The toothed ring that drives a rubber track wears out and is changed in the owner's yard. It needs a lasting hub between it and the drive shaft. Distances run outward from the shaft's shoulder.

- Shaft seat: 35 mm k6, 64 long, with a 10 mm wide key from 4 to 60 that stands 3 mm out. The end is tapped M12 and takes a 48 mm washer.
- Ring: 15 mm thick, bore 60 mm, five 9 mm holes on an 82 mm circle. Its middle must lie at 17.5.
- The track's guide teeth pass beside the ring at a radius of 69 mm.
- A fixed bearing housing ends 4.5 mm inboard of the shoulder.
- Torque 240 N m at peak, either way; track pull 2.5 kN.
- Mud and water.
- 300 a year.

Torque enters by the key and leaves by the ring's screws. At 17.5 mm radius, 240 N m is 13.7 kN on the key; over 46 mm of straight flank, 3 mm high, that is 99 MPa, which C45 bears easily. The five screws share 240 / 0.041 = 5.9 kN, about 1.2 kN each.

The hub is turned from bar and its keyway broached right through. A 10 mm flange, 104 mm across, puts the ring's middle at 17.5 and stays 17 mm inside the guide teeth. A 59.94 mm spigot centres the ring, so the screws only drive and clamp it. The flange is tapped M8, so the screws go in from outside and the hub stays on its shaft when the ring is changed.

Beyond the ring the barrel is 54 mm, which leaves 5.6 mm over the keyway's corners. At 65 mm long it stands 1 mm past the shaft, so the end washer clamps the hub. Zinc flake protects it.

The model, in build123d:

```python
"""Sprocket hub."""

import math
from build123d import *

SPROCKET_T = 15
FLANGE_T = 10
DRIVE_BEARING = (35, 62, 14)
SPROCKET_HUB_L = 65
HUB_FLANGE_D = 104
HUB_SPIGOT_D = 60
SPROCKET_CIRCLE = 82
SPROCKET_SCREWS = 5
HUB_KEY = (10, 8, 56, 5)
HUB_KEYWAY = 3.3
Z = Vector(0, 0, 1)
BASE = (Align.CENTER, Align.CENTER, Align.MIN)
CUT = Mode.SUBTRACT


def outline(points, plane=Plane.XY):
    """A closed sketch through corners (u, v), or (u, v, radius) where they are rounded."""
    corners, ends = [Vector(p[0], p[1]) for p in points], []
    with BuildSketch(plane) as sketch:
        with BuildLine():
            for k, (point, corner) in enumerate(zip(points, corners)):
                back, on = (corners[k - 1] - corner).normalized(), (corners[(k + 1) % len(corners)] - corner).normalized()
                leg = point[2] / math.tan(math.acos(back.dot(on)) / 2) if len(point) > 2 else 0
                ends.append((corner + back * leg, corner + on * leg))
                if leg:
                    TangentArc(*ends[-1], tangent=-back)
            for (_, start), (end, _) in zip(ends, ends[1:] + ends[:1]):
                if (end - start).length > 1e-6:
                    Line(start, end)
        make_face()
    return sketch.sketch


def turned(outside, inside=(), start=0, edge=0.5):
    """The half section of a round piece from (diameter, end) steps along z, with its outer edges and mouths chamfered."""
    def run(steps):
        starts = [start] + [end for _, end in steps]
        return [Vector(d / 2, z) for (d, end), begin in zip(steps, starts) for z in (begin, end)]
    corners, points = run(outside) + run(inside or [(0, outside[-1][1])])[::-1], []
    for before, corner, after in zip(corners[-1:] + corners, corners, corners[1:] + corners[:1]):
        a, b = before - corner, after - corner
        broken = edge and corner.X > 0 and b.cross(a).Z > 0 and min(a.length, b.length) > 2.5 * edge
        points += [corner + a.normalized() * edge, corner + b.normalized() * edge] if broken else [corner]
    return outline([(p.X, p.Y) for p in points], Plane.XZ)


def drill(d, depth, way, *points):
    """Round holes from each point along way."""
    with Locations(*[Plane(p, z_dir=way).location for p in points]):
        Cylinder(d / 2, depth, align=BASE, mode=CUT)


def block(xs, ys, zs, mode=Mode.ADD):
    """A box between three pairs of limits."""
    with Locations((min(xs), min(ys), min(zs))):
        Box(*(abs(b - a) for a, b in (xs, ys, zs)), align=Align.MIN, mode=mode)


def span(size, middle=0):
    return middle - size / 2, middle + size / 2


def bolt_circle(diameter, count, first=0):
    return [(diameter / 2 * math.cos(a), diameter / 2 * math.sin(a)) for a in (math.radians(first + k * 360 / count) for k in range(count))]


with BuildPart() as part:
    revolve(turned([(HUB_FLANGE_D, FLANGE_T), (HUB_SPIGOT_D - 0.06, FLANGE_T + SPROCKET_T), (HUB_SPIGOT_D - 6, SPROCKET_HUB_L)], [(DRIVE_BEARING[0], SPROCKET_HUB_L)]))
    block((0, DRIVE_BEARING[0] / 2 + HUB_KEYWAY), span(HUB_KEY[0]), (0, SPROCKET_HUB_L), CUT)
    drill(8, FLANGE_T, Z, *bolt_circle(SPROCKET_CIRCLE, SPROCKET_SCREWS))

result = part.part
```
